Needed: the rear end of a 60 mm square servo motor, carrying the rear bearing and encoder. Datum: frame end face on the axis, z rearward, y up, angles from x toward y; mm.

- Frame: bore 55 H7, flats 39, corner roots R5.
- Bearing 10×30×9, z −5 to 4, must slide; O-ring 30×1.5 round its middle; spring washer behind, 1.2 high.
- Tie screws M3 at (−15.5, 26) and every 90°; heads Ø5×3, flush.
- Cover: seal face z 4.5; centring bore Ø50.8 from z 5.65; M3 screws at (15.5, 26) and every 90°.
- Encoder: face z 10, collar Ø16.9 from z 6; M2.5 screws at R19.3, 90/210/330°, tips z 4.5. Keep heat from it.
- Power outlet on top: M2 screws at x ±8.3, z 2.3, 4 deep, through feet Ø3.9 that stand at y 29.85. Its cores enter through a notch in the frame's end, 10 wide and 6.5 long.
- Earth: M3×6 inside, R21.7, 300°, tip z 5.2.
- Bearing load 115 N. 50,000 yearly.

Everything at this end is centred from one piece, so I cast it in A380 and turn frame spigot, bearing seat and encoder register in one chucking. The cover's spigot and seal face follow in a second.

The plate is 4.5 mm thick. A hub with walls of about 3 mm reaches forward round the bearing, which saves length. The seat is 30.01 mm, so the outer ring slides, and a groove 1.25 mm deep holds the O-ring.

Three posts lift the encoder 5.5 mm clear of the plate, leaving only their small sections and the register to conduct heat. The earth screw reaches past the plate, so a boss behind it keeps its hole blind. Its spot face is left bare for contact.

A 14 mm gap in the frame spigot lets the power cores through. The outlet's screws get small milled flats, because the cast side has draft.

The model, in build123d:

```python
"""Rear bracket, with z = 0 on the frame's end face.
Names in _Z are stations from the motor's front mounting face, which lies at z = -88; only CREEP_GROOVE_Z counts from the frame's end face."""

import functools
import math
from build123d import *

SIDE = 60
FLAT = 39  # width of each flat, between the corner reliefs
RELIEF_R = 5  # root of a relief: it clears the head of an M5 screw
EDGE_R = 1.5
DRAFT = 1  # outer faces of castings and mouldings
STOCK = 0.5  # left on the castings for machining
LEAD_IN = 0.3
ROOT_R = 0.6  # inside corners of the castings
SLIP = 0.01  # off a spigot's diameter: h6 in the frame's H7, which keeps the shaft square to the mounting face
LOBE_X, LOBE_Y = 15.5, 26  # a screw lies in each lobe of the section
QUARTERS = (0, 90, 180, 270)
THIRDS = (90, 210, 330)
PITCH = {2: 0.4, 2.5: 0.45, 3: 0.5, 5: 0.8}
CLEAR = {2: 2.3, 2.5: 2.9, 3: 3.4}
DRILL_POINT = 140
BRACKET_Z = 88
GASKET_Z = 92.5
HUB_WALL = 3  # round the bearing
TIE_SINK_D = 5.3
TIE_SINK = 3
STATOR_D = 55
REAR_BEARING = (10, 30, 9)  # 6200
REAR_BEARING_Z = 83
REAR_SEAT_PLAY = 0.01  # the outer ring slides (H6)
CREEP_GROOVE_W = 2
CREEP_GROOVE_H = 1.25
CREEP_Z = REAR_BEARING_Z + REAR_BEARING[2] / 2
WAVE_H = 1.2
WAVE_Z = REAR_BEARING_Z + REAR_BEARING[2]
REAR_SPIGOT_H, REAR_SPIGOT_WALL = 2, 2
REAR_HUB_Z = (82, 96)
REGISTER_D = 17  # centres the encoder
POST_R, POST_D, POST_THREAD = 19.3, 6.5, 6.2
COVER_SPIGOT_D, COVER_SPIGOT_BORE, COVER_SPIGOT_H, COVER_SPIGOT_PLAY = 50.8, 44.4, 3, 0.1
CORE_WAY_W = 14  # the gap in the spigot, behind the frame's notch
EARTH_R, EARTH_ANGLE, EARTH_SPOT_D, EARTH_SPOT, EARTH_THREAD, EARTH_BOSS_H = 21.7, 300, 6.5, 0.3, 5.6, 4
HOUSING_Z = 98
SEAL_STOCK = 0.3
BLOCK_SIDE = 21
BLOCK_Z = GASKET_Z - BLOCK_SIDE / 2
BLOCK_SCREW = 8.3
BLOCK_THREAD = 4.7
BLOCK_FLAT_W, BLOCK_FLAT = 5, 0.15  # level seats for the power outlet's feet, milled in the bracket's drafted side
UP = (Align.CENTER, Align.CENTER, Align.MIN)
DOWN = (Align.CENTER, Align.CENTER, Align.MAX)


def polar(radius, angle):
    return radius * math.cos(math.radians(angle)), radius * math.sin(math.radians(angle))


def turned(point, angle):
    c, s = polar(1, angle)
    return point[0] * c - point[1] * s, point[0] * s + point[1] * c


def tap_drill(d):
    return d - PITCH[d]


def drill_depth(d, thread):
    return thread + 1.6 * PITCH[d]


def drill_tip(d):
    return d / 2 / math.tan(math.radians(DRILL_POINT / 2))


COVER_SCREWS = [turned((LOBE_X, LOBE_Y), a) for a in QUARTERS]
TIE_SCREWS = [turned((-LOBE_X, LOBE_Y), a) for a in QUARTERS]
POSTS = [polar(POST_R, a) for a in THIRDS]
EARTH_SCREW = polar(EARTH_R, EARTH_ANGLE)


def half_section(points, rounded=(), radius=0.8):
    """A section (r, z) to revolve about z; the corners numbered in `rounded` get the radius."""
    with BuildSketch(Plane.XZ) as section:
        Polygon(*points, align=None)
        if rounded:
            fillet([v for v in section.vertices() if any(math.dist((v.X, v.Y), points[k]) < 1e-6 for k in rounded)], radius)
    return section.sketch


def housing_outline(inset=0, edge=EDGE_R):
    """The square with four relieved corners that flange, frame, bracket and cover share."""
    with BuildSketch() as outline:
        Rectangle(SIDE - 2 * inset, SIDE - 2 * inset)
        with GridLocations(SIDE + FLAT, SIDE + FLAT, 2, 2):
            RectangleRounded(SIDE + 2 * inset, SIDE + 2 * inset, RELIEF_R + inset, mode=Mode.SUBTRACT)
        fillet([v for v in outline.vertices() if max(abs(v.X), abs(v.Y)) > SIDE / 2 - inset - 0.01], edge)
    return outline.sketch


def tapped_hole(d, thread):
    """The room of a blind tapped hole, from z = 0 down."""
    r, depth = tap_drill(d) / 2, drill_depth(d, thread)
    with BuildPart() as hole:
        revolve(half_section([(0, 0), (d / 2, 0), (d / 2, -thread), (r, -thread), (r, -depth), (0, -depth - drill_tip(2 * r))]), Axis.Z)
    return hole.part


def circles(part, z, radius):
    """The round edges of this radius at the height z."""
    return [e for e in part.edges().filter_by(GeomType.CIRCLE) if abs(e.arc_center.Z - z) < 0.01 and abs(e.radius - radius) < 0.01]


BRACKET_T = GASKET_Z - BRACKET_Z
POST_TOP = HOUSING_Z - BRACKET_Z
HUB_FRONT, HUB_REAR = (z - BRACKET_Z for z in REAR_HUB_Z)
REAR_SEAT_R, REAR_SEAT_END = (REAR_BEARING[1] + REAR_SEAT_PLAY) / 2, WAVE_Z + WAVE_H - BRACKET_Z
REAR_SPIGOT_R = (STATOR_D - SLIP) / 2
BRACKET_SPIGOT = [(REAR_SPIGOT_R - REAR_SPIGOT_WALL - 1, -REAR_SPIGOT_H), (REAR_SPIGOT_R - LEAD_IN, -REAR_SPIGOT_H), (REAR_SPIGOT_R, LEAD_IN - REAR_SPIGOT_H),
                  (REAR_SPIGOT_R, 0), (SIDE * 0.62, 0)]
BRACKET_BORE = [(REAR_SEAT_R + 0.5, HUB_FRONT), (REAR_SEAT_R, HUB_FRONT + 0.5), (REAR_SEAT_R, REAR_SEAT_END), (REGISTER_D / 2, REAR_SEAT_END), (REGISTER_D / 2, HUB_REAR)]
COVER_SPIGOT_R, COVER_SPIGOT_TOP = (COVER_SPIGOT_D - COVER_SPIGOT_PLAY) / 2, BRACKET_T + COVER_SPIGOT_H
BRACKET_SEAL = [(COVER_SPIGOT_R - 0.5, COVER_SPIGOT_TOP), (COVER_SPIGOT_R, COVER_SPIGOT_TOP - 0.5), (COVER_SPIGOT_R, BRACKET_T), (SIDE * 0.62, BRACKET_T)]
CREEP_GROOVE_Z = CREEP_Z - BRACKET_Z - CREEP_GROOVE_W / 2


@functools.cache
def bracket_casting():
    """Die-cast, parted at the face that meets the frame."""
    hub, seat, spigot = REAR_BEARING[1] / 2 + HUB_WALL, REAR_SEAT_R - STOCK, REAR_SPIGOT_R + STOCK
    inner, tip = REAR_SPIGOT_R - REAR_SPIGOT_WALL, -REAR_SPIGOT_H - STOCK
    with BuildPart() as casting:
        extrude(Plane.XY.offset(-STOCK) * housing_outline(), STOCK + BRACKET_T + SEAL_STOCK, taper=DRAFT)
        with Locations((0, 0, BRACKET_T + SEAL_STOCK)):  # the cover's spigot
            Cone(COVER_SPIGOT_R + SEAL_STOCK + 0.15, COVER_SPIGOT_R + SEAL_STOCK, COVER_SPIGOT_H - SEAL_STOCK, align=UP)
        revolve(half_section([(0, BRACKET_T), (COVER_SPIGOT_BORE / 2 - 0.3, BRACKET_T), (COVER_SPIGOT_BORE / 2, COVER_SPIGOT_TOP), (0, COVER_SPIGOT_TOP)], (1,)), Axis.Z, mode=Mode.SUBTRACT)
        with Locations((0, 0, -STOCK)):  # spigot
            Cone(spigot - 0.1, spigot + 0.1, REAR_SPIGOT_H, align=DOWN)
        fillet(circles(casting, -STOCK, spigot + 0.1), ROOT_R)
        with Locations((0, 0, tip)):  # hub
            Cone(hub - 0.3, hub - 0.1, tip - HUB_FRONT, align=DOWN)
        revolve(half_section([(hub - 0.1, tip), (inner, tip), (inner - 0.2, 0), (hub + 0.1, 0)], (2, 3)), Axis.Z, mode=Mode.SUBTRACT)
        revolve(half_section([(0, BRACKET_T - 1), (hub + 2, BRACKET_T - 1), (hub + 2, BRACKET_T), (hub, BRACKET_T), (hub - 0.3, HUB_REAR), (0, HUB_REAR)], (3, 4)), Axis.Z)
        with Locations(*[(x, y, BRACKET_T) for x, y in POSTS]):
            Cone(POST_D / 2 + 0.3, POST_D / 2, POST_TOP + STOCK - BRACKET_T, align=UP)
        with Locations((*EARTH_SCREW, BRACKET_T)):  # it keeps the earth screw's hole blind
            Cone(POST_D / 2 - 0.4, POST_D / 2 - 0.6, EARTH_BOSS_H, align=UP)
        core = [(0, HUB_FRONT), (seat + 0.2, HUB_FRONT), (seat - 0.3, REAR_SEAT_END - STOCK), (REGISTER_D / 2 - 0.4, REAR_SEAT_END - STOCK), (REGISTER_D / 2 - 0.7, HUB_REAR), (0, HUB_REAR)]
        revolve(half_section(core, (2,)), Axis.Z, mode=Mode.SUBTRACT)
    return casting.part


BLOCK_SCREWS = [(side * BLOCK_SCREW, BLOCK_Z + BLOCK_SCREW) for side in (-1, 1)]  # x, station

with BuildPart() as bracket:
    add(bracket_casting())
    revolve(half_section([*BRACKET_SPIGOT, (BRACKET_SPIGOT[-1][0], HUB_FRONT), (BRACKET_SPIGOT[0][0], HUB_FRONT)]), Axis.Z, mode=Mode.SUBTRACT)
    revolve(half_section([(0, HUB_FRONT), *BRACKET_BORE, (0, HUB_REAR)]), Axis.Z, mode=Mode.SUBTRACT)
    revolve(half_section([*BRACKET_SEAL, (BRACKET_SEAL[-1][0], COVER_SPIGOT_TOP)]), Axis.Z, mode=Mode.SUBTRACT)
    with Locations((0, 0, CREEP_GROOVE_Z)):
        Cylinder(REAR_SEAT_R + CREEP_GROOVE_H, CREEP_GROOVE_W, align=UP, mode=Mode.SUBTRACT)
    split(bisect_by=Plane.XY.offset(POST_TOP), keep=Keep.BOTTOM)
    with Locations((0, REAR_SPIGOT_R, 0)):  # way for the power cores
        Box(CORE_WAY_W, 4 * REAR_SPIGOT_WALL + 1, REAR_SPIGOT_H, align=DOWN, mode=Mode.SUBTRACT)
    with Locations(*[(x, y, BRACKET_T) for x, y in TIE_SCREWS]):
        CounterBoreHole(CLEAR[3] / 2, TIE_SINK_D / 2, TIE_SINK)
    with Locations(*COVER_SCREWS):
        Hole(3 / 2)
    with Locations(Location((*EARTH_SCREW, EARTH_SPOT), (180, 0, 0))):  # a spot face, kept bare of paint
        Cylinder(EARTH_SPOT_D / 2, REAR_SPIGOT_H, align=UP, mode=Mode.SUBTRACT)
        add(tapped_hole(3, EARTH_THREAD), mode=Mode.SUBTRACT)
    with Locations(*[(x, y, POST_TOP) for x, y in POSTS]):
        add(tapped_hole(2.5, POST_THREAD), mode=Mode.SUBTRACT)
    with Locations(*[Location((x, SIDE / 2 - BLOCK_FLAT, z - BRACKET_Z), (-90, 0, 0)) for x, z in BLOCK_SCREWS]):
        Box(BLOCK_FLAT_W, 2 * BRACKET_T, 1, align=UP, mode=Mode.SUBTRACT)
        add(tapped_hole(2, BLOCK_THREAD), mode=Mode.SUBTRACT)

result = bracket.part
```
